- Keeps spray from two turning disc brushes inside a robot scrubber's deck.
- Heights are above the floor with new brushes. As the bristles wear, the whole deck sinks by up to 20 mm.
- It lies on a steel rim, z 46 to 70, whose face runs 122 mm from a line between two points 226 mm apart.
- Fourteen M4 screws at z 58 hold it under a steel band 20 mm high: on both straights 20 and 95 mm from the middle, and at 45°, 90° and 135° round each end.
- It must not drag on the floor, must pass over small objects, and must stay usable until the bristles are worn out.
- Water, detergent, grit; 5 to 40 °C.
- 1,000 a year, plus spares.

Fixed at one height, the skirt would either start 20 mm clear and let spray out, or end up dragging. I split the wear in two. New, it hangs 10 mm above the floor, which covers the first half. Its screw holes are upright slots with 10 mm of travel, so it can then be set up once for the second half.

EPDM stands water and detergent. A 3 mm sheet holds its shape yet bends by hand round the rim, so it can be die cut flat as one strip about 1.23 m long. The ends meet at the rear with a 1 mm gap.

Twenty-eight slits, 3 mm wide, rise from the lower edge to 36 mm above the floor, about 38 mm apart round the ends. Single flaps can then fold over an object while the rest stays down. The slits stop 12 mm below the clamping band, or 2 mm once the skirt is set up, so the clamped part stays whole.

CAD program (build123d, mm):

```python
"""Skirt."""

from build123d import *

CLEAR = {3: 3.4, 3.5: 4, 4: 4.5, 5: 5.5, 6: 6.6, 8: 9}  # clearance holes by screw
BRUSH_Y = 113
PLATE_Z, PLATE_R, RIM_LOW, SKIRT_THICK = 70, 122, 46, 3
SKIRT_LOW, SKIRT_SLOT, SKIRT_SLIT = 10, 10, (3, 36)  # the skirt clears half of the bristles' wear, and is set up in its slots for the rest; slits let it bend aside
SKIRT_SCREW_Z = (RIM_LOW + PLATE_Z) / 2
SKIRT_SCREWS = [(y, angle) for y in (20, 95) for angle in (0, 180)] + [(BRUSH_Y, angle) for angle in (45, 90, 135)]
SKIRT_SLITS = [(y, angle) for y in (38, 76) for angle in (0, 180)] + [(BRUSH_Y, angle) for angle in range(9, 180, 18)]
FAR = 1200
X = Vector(1, 0, 0)
Z = Vector(0, 0, 1)


def level(z):
    return Plane.XY.offset(z)


def deck_hoop(radius, thickness, low, high):
    """A strip rolled round both brushes, with its ends at the middle of the rear."""
    with BuildPart() as hoop:
        with BuildSketch(level(low)):
            SlotCenterToCenter(2 * BRUSH_Y, 2 * (radius + thickness), rotation=90)
            SlotCenterToCenter(2 * BRUSH_Y, 2 * radius, rotation=90, mode=Mode.SUBTRACT)
            Rectangle(FAR, 1, align=(Align.MAX, Align.CENTER), mode=Mode.SUBTRACT)
        extrude(amount=high - low)
    return hoop.part


def hoop_places(spots, radius, z=SKIRT_SCREW_Z):
    """Round the deck, on its right half and then on its left, looking outward; own x rises."""
    outs = [(y, X.rotate(Axis.Z, angle)) for y, angle in spots]
    return [Rot(0, 0, turn_by) * Plane(Vector(0, y, z) + out * radius, Z, out).location for turn_by in (180, 0) for y, out in outs]


wide, top = SKIRT_SLIT
with BuildPart() as skirt:
    add(deck_hoop(PLATE_R, SKIRT_THICK, SKIRT_LOW, PLATE_Z))
    with BuildSketch(*hoop_places(SKIRT_SCREWS, PLATE_R, SKIRT_SCREW_Z - SKIRT_SLOT / 2)):
        SlotCenterToCenter(SKIRT_SLOT, CLEAR[4])
    extrude(amount=2 * SKIRT_THICK, both=True, mode=Mode.SUBTRACT)
    with BuildSketch(*hoop_places(SKIRT_SLITS, PLATE_R, 0)):
        SlotOverall(2 * top, wide)
    extrude(amount=2 * SKIRT_THICK, both=True, mode=Mode.SUBTRACT)

result = skirt.part
```
